A tall bookcase must not fall forward when someone pulls on its cornice. This part passes the pull from the wall fixings to the roof board.

- Datum: the underside of the roof, on the centre line. The roof is wood, 18 mm thick, and can be drilled to suit.
- A plywood back 6 mm thick stands behind. It has two 5.5 mm holes at 300 mm either side of centre, 42 mm below the roof, in line with wall studs.
- The fitter drives 5 mm screws with washers from inside, through this part and the back.
- The bay is 920 mm wide between uprights.
- Load: 322 N toward the wall, shared by the two wall screws.
- Dry heated room.
- One for each bookcase, 60 a year.

The pull acts 42 mm below the roof, so it tries to turn the part as well as slide it. I use a pine rail 800 long, 65 high and 30 thick, sawn and drilled. It reaches 100 mm past each wall screw and leaves 20 mm of wood below their holes.

Glue and four 4 × 45 screws through the roof hold it. They stand in the middle of the thickness, 15 mm from the heel, at 120 and 350 mm either side of centre, clear of the wall screws. With the glue ignored, each takes 322 × 42 / 15 / 4 = 225 N. With 27 mm of thread in pine I expect about 1000 N, to be tested. Their pilots are 28 mm deep and stop above the wall holes, which are 5.5 mm and go straight through.

The model, in CadQuery:

```python
"""Wall rail. Keeps the case from tipping: on site two screws go from inside through it and the back, as long as the skirting needs."""

import cadquery as cq

PLY = 6
WALL_RAIL, WALL_RAIL_HIGH, WALL_RAIL_THICK, WALL_RAIL_SCREWS = 800, 65, 30, (-350, -120, 120, 350)
WALL_SCREWS, WALL_SCREW_DROP = (-300, 300), 42  # at stud centres, and below the underside of the roof
PILOT = {3: 2, 4: 2.6}
PLAIN_HOLE = 5.5  # passes a 5 mm wall screw
TOP_PILOT = 28
RAIL_SCREWS = [(x, -PLY - WALL_RAIL_THICK / 2) for x in WALL_RAIL_SCREWS]

rail = (
    cq.Workplane("XY", origin=(0, -PLY - WALL_RAIL_THICK, -WALL_RAIL_HIGH))
    .box(WALL_RAIL, WALL_RAIL_THICK, WALL_RAIL_HIGH, centered=(True, False, False))
    .faces(">Z")
    .workplane(origin=(0, 0, 0))
    .pushPoints(RAIL_SCREWS)
    .hole(PILOT[4], TOP_PILOT)
    .faces(">Y")
    .workplane(origin=(0, 0, 0))
    .pushPoints([(x, -WALL_SCREW_DROP) for x in WALL_SCREWS])
    .hole(PLAIN_HOLE)
)

result = rail
```
